In a robot's forearm three shafts turn one inside another. This is the middle one, which drives the wrist's tilt. Measure forward from the rear face of its belt pulley, which is 13 mm wide, bored 20 mm and made for a 3 mm key. Around it turns a tube of 25 mm bore. That tube rests on it through needle rollers of 20 mm bore, from 30 to 46 mm. A ball bearing of 20 x 32 x 7 mm, from 475 to 482 mm, must locate it both ways. A sleeve with 38 internal involute teeth of module 0.5 plugs on from 503 to 523 mm.

Inside it runs a 10 mm shaft. That needs needle bearings of 14 mm outside diameter near the rear end and at 453 to 467 mm, and a 10 x 15 x 4 mm ball bearing near the front end. Torque peaks at 3 Nm, at 3,600 rpm. 900 a year.

The shaft lives between a 10 mm shaft and a 25 mm bore, so I start from thick tube: 13 mm bore, 21 mm outside, 525 mm long. Only the ends are ground to 20 mm, where pulley, rollers, bearing and teeth sit. The long middle stays at 21 mm and still clears the outer tube by 2 mm.

Both ends are bored to 14 mm for the needle bearings. That leaves a 3 mm wall under the pulley, so I sink the key only 1.2 mm and keep 1.8 mm of steel below it. At 3 Nm the key pushes with 300 N on 1.2 x 7 mm, about 36 MPa.

Snap rings on both sides of the 20 mm ball bearing locate the shaft. Behind the teeth a neck of 17.6 mm lets the hob run out, and over the last 2.5 mm the toothed end tapers from 20 mm to that same size, to lead into the sleeve.

Rollers run straight on the steel, so it is 16MnCr5, case-hardened and then ground.

The part in build123d (millimetres):

```python
"""A5 shaft. z points forward along it; the rear face of its pulley, from which the brief measures, lies at z = -77."""

import math
from collections import namedtuple
from build123d import *

FOREARM = 860
KEY_W, KEY_L, KEY_SUNK = 3, 10, 1.8  # DIN 6885 A
KEY_SUNK_IN_TUBE = 1.2  # the thin hollow shafts take the same key, 40 MPa at peak; their hubs are ordered bored and slotted for it
PRESS = 0.02
MODULE = 2
BACKLASH = 0.06
Mitre = namedtuple("Mitre", "module teeth face bore hub back collar")
SMALL_MITRE = Mitre(1.25, 20, 5.5, 10, 20, 25, 13)
SPLINE_MODULE, SPLINE_PLAY, SPLINE_NOSE, RUN_OUT = 0.5, 0.03, 2.5, 8  # the play comes off shaft and sleeve each
LOCATING_BEARING = {20: (20, 32, 7), 10: (10, 15, 4)}  # a 6804 and two 6700
Snap = namedtuple("Snap", "groove wide thick")
SHAFT_RING, BORE_RING, GROOVE_PLAY, BEARING_SUNK = {20: Snap(19.2, 1.75, 1.2), 10: Snap(9.6, 1, 0.8)}, Snap(15.4, 1.3, 1), 0.1, 2.5  # SW 20, SW 10 and SB 15
LOCATING_SEAT = (LOCATING_BEARING[10][1], BEARING_SUNK + LOCATING_BEARING[10][2])
Shaft = namedtuple("Shaft", "d stock bore start end keys fits cups unground spline bearing", defaults=((0, 0), (), (), 0, None))  # spline: its length, negative at the rear end
ROLL_SHAFT = Shaft(32, 33, 25, -61, 398, (-54.5, 381), (PRESS / 2, 0), (30,), (-37, 373))
BEND_SHAFT = Shaft(20, 21, 13, -79, 446, (-70.5,), (0, 0), (14, 70), (-28, 388), spline=20, bearing=ROLL_SHAFT.end)
BEND_QUILL = Shaft(20, 21, 13, 496, 833, (826,), (0, PRESS / 2), (0, 14), (534, 785), spline=-20)
TURN_QUILL = Shaft(10, 10.5, 0, 472, 850, (842.5,), spline=-14, bearing=BEND_QUILL.start + BEARING_SUNK)
HERE = Location()
SIDE = Plane.YZ.location
FRONT = Plane.XZ.location
CUT = Mode.SUBTRACT


def up(z):
    return Pos(0, 0, z)


def polar(r, angle):
    return r * math.cos(math.radians(angle)), r * math.sin(math.radians(angle))


def closed(arcs):
    """A face bounded by these arcs (start, middle, end) or points, joined by straight lines."""
    edges = []
    for this, following in zip(arcs, arcs[1:] + arcs[:1]):
        if len(this) == 3:
            edges.append(Edge.make_three_point_arc(*this))
        if (Vector(this[-1]) - Vector(following[0])).length > 1e-6:
            edges.append(Edge.make_line(this[-1], following[0]))
    return Face(Wire(edges))


def outline(points):
    """A polygon; a third number rounds that corner."""
    arcs = []
    for before, (x, y, *r), after in zip(points[-1:] + points[:-1], points, points[1:] + points[:1]):
        p = Vector(x, y)
        a, b = (Vector(*before[:2]) - p).normalized(), (Vector(*after[:2]) - p).normalized()
        half = math.radians(a.get_angle(b)) / 2
        arcs.append([p + a * (r[0] / math.tan(half)), p + (a + b).normalized() * (r[0] / math.sin(half) - r[0]), p + b * (r[0] / math.tan(half))] if r else [p])
    return closed(arcs)


def wrapped(circles, grow=0):
    """The outline of a band led anticlockwise round circles (x, y, r); a negative r is a hollow."""
    ways = [math.degrees(math.atan2(b[1] - a[1], b[0] - a[0]) - math.acos((a[2] - b[2]) / math.dist(a[:2], b[:2]))) for a, b in zip(circles, circles[1:] + circles[:1])]
    arcs = []
    for (x, y, r), start, end in zip(circles, ways[-1:] + ways[:-1], ways):
        sweep = (end - start) % 360 - 360 * (r < 0)
        arcs.append([Vector(x, y) + Vector(polar(r + grow, start + sweep * t)) for t in (0, 0.5, 1)])
    return closed(arcs)


def half_tooth(module, teeth, r, backlash):
    """Half the angle that a 20 degree involute tooth takes up at radius r."""
    involute, pressure = lambda a: math.tan(a) - a, math.radians(20)
    base = module * teeth / 2 * math.cos(pressure)
    return math.degrees(math.pi / 2 / teeth - backlash / (module * teeth) + involute(pressure) - involute(math.acos(min(base / r, 1))))


def spur(teeth, module=MODULE, backlash=BACKLASH, heights=(-1.25, 1)):
    root, tip = (module * (teeth / 2 + h) for h in heights)
    foot = max(root, module * teeth / 2 * math.cos(math.radians(20)))
    flank = [(r, half_tooth(module, teeth, r, backlash)) for r in (foot, (foot + tip) / 2, tip)]
    arcs = []
    for k in range(teeth):
        for side in (-1, 1):
            arc = [polar(r, 360 * k / teeth + side * half) for r, half in flank][::-side]
            arcs += ([[polar(root, 360 * k / teeth + side * flank[0][1])]] * (foot > root) + [arc])[::-side]
    return closed(arcs)


def prism(sketch, z0, z1, on=HERE, mode=Mode.ADD):
    sketch = outline(sketch) if isinstance(sketch, list) else sketch
    extrude(on * up(z0) * sketch, z1 - z0, dir=on.z_axis.direction, mode=mode)


def disc(d, z0, z1, on=HERE, mode=Mode.ADD):
    prism(Face(Wire.make_circle(d / 2)), z0, z1, on, mode)


def turned(profile, on=HERE, mode=Mode.ADD):
    """Revolves a profile of (radius, z) about the frame's z."""
    revolve(on * FRONT * (outline(profile) if isinstance(profile, list) else profile), on.z_axis, mode=mode)


def key_sunk(d):
    return KEY_SUNK_IN_TUBE if d > 12 else KEY_SUNK


def key_shape(width=KEY_W, length=KEY_L):
    return wrapped([(0, (width - length) / 2, width / 2), (0, (length - width) / 2, width / 2)])


def key_seat(d, z):
    prism(key_shape(), d / 2 - key_sunk(d), d, up(z) * SIDE, CUT)


def cup_seats(shaft):
    """Mouth and floor of the bores for the needle bearings."""
    return [(mouth, mouth + way * deep) for mouth, way, deep in zip((shaft.start, shaft.end), (1, -1), shaft.cups) if deep]


def spline_teeth(shaft):
    return round(shaft.d / SPLINE_MODULE) - 2


def neck_d(shaft):
    return shaft.d - 4.8 * SPLINE_MODULE


def from_tip(shaft, length):
    """The place that lies this far in from a shaft's splined end."""
    return shaft.end - length if shaft.spline > 0 else shaft.start + length


def neck(shaft):
    """From and to of the room behind the teeth, in which the hob runs out."""
    return from_tip(shaft, abs(shaft.spline)), from_tip(shaft, abs(shaft.spline) + RUN_OUT)


def snap_faces(shaft):
    """For each snap ring on a shaft, the face that it holds and the side of that face on which it lies."""
    faces = [(shaft.bearing, -1), (shaft.bearing + LOCATING_BEARING[shaft.d][2], 1)] if shaft.bearing else []
    return faces + [(FOREARM - SMALL_MITRE.back, -1)] * (shaft is TURN_QUILL)


def bore_snap_face(shaft):
    return from_tip(shaft, BEARING_SUNK), 1 if shaft.spline > 0 else -1


def snap_groove(ring, z, side):
    return sorted((z - side * GROOVE_PLAY, z + side * ring.thick))


shaft = BEND_SHAFT

rear, front = ((shaft.d + fit) / 2 for fit in shaft.fits)
middle = [(rear, shaft.unground[0]), *[(shaft.stock / 2, z) for z in shaft.unground], (front, shaft.unground[1])] if shaft.unground else []
grooves = [(SHAFT_RING[shaft.d].groove, *snap_groove(SHAFT_RING[shaft.d], *face)) for face in snap_faces(shaft)]
with BuildPart() as part:
    turned([(shaft.bore / 2, shaft.start), (rear - 0.3, shaft.start), (rear, shaft.start + 0.3), *middle, (front, shaft.end - 0.3), (front - 0.3, shaft.end), (shaft.bore / 2, shaft.end)])
    for d, z0, z1 in grooves + [(neck_d(shaft), *neck(shaft))] * bool(shaft.spline):
        turned([(d / 2, z0), (shaft.d, z0), (shaft.d, z1), (d / 2, z1)], mode=CUT)
    if shaft.spline:
        tip, nose = from_tip(shaft, 0), from_tip(shaft, SPLINE_NOSE)
        turned([(neck_d(shaft) / 2, tip), (shaft.d, tip), (shaft.d, nose), (shaft.d / 2, nose)], mode=CUT)
        prism(Face(Wire.make_circle(shaft.d)) - spur(spline_teeth(shaft), SPLINE_MODULE, SPLINE_PLAY, (-1.25, 1.1)), *sorted((tip, neck(shaft)[0])), mode=CUT)
    if shaft.spline and shaft.bore:
        disc(LOCATING_SEAT[0], *sorted((tip, from_tip(shaft, LOCATING_SEAT[1]))), mode=CUT)
        disc(BORE_RING.groove, *snap_groove(BORE_RING, *bore_snap_face(shaft)), mode=CUT)
    for ends in cup_seats(shaft):
        disc(shaft.bore + 1, *sorted(ends), mode=CUT)
    for z in shaft.keys:
        key_seat(shaft.d, z)

result = part.part
```
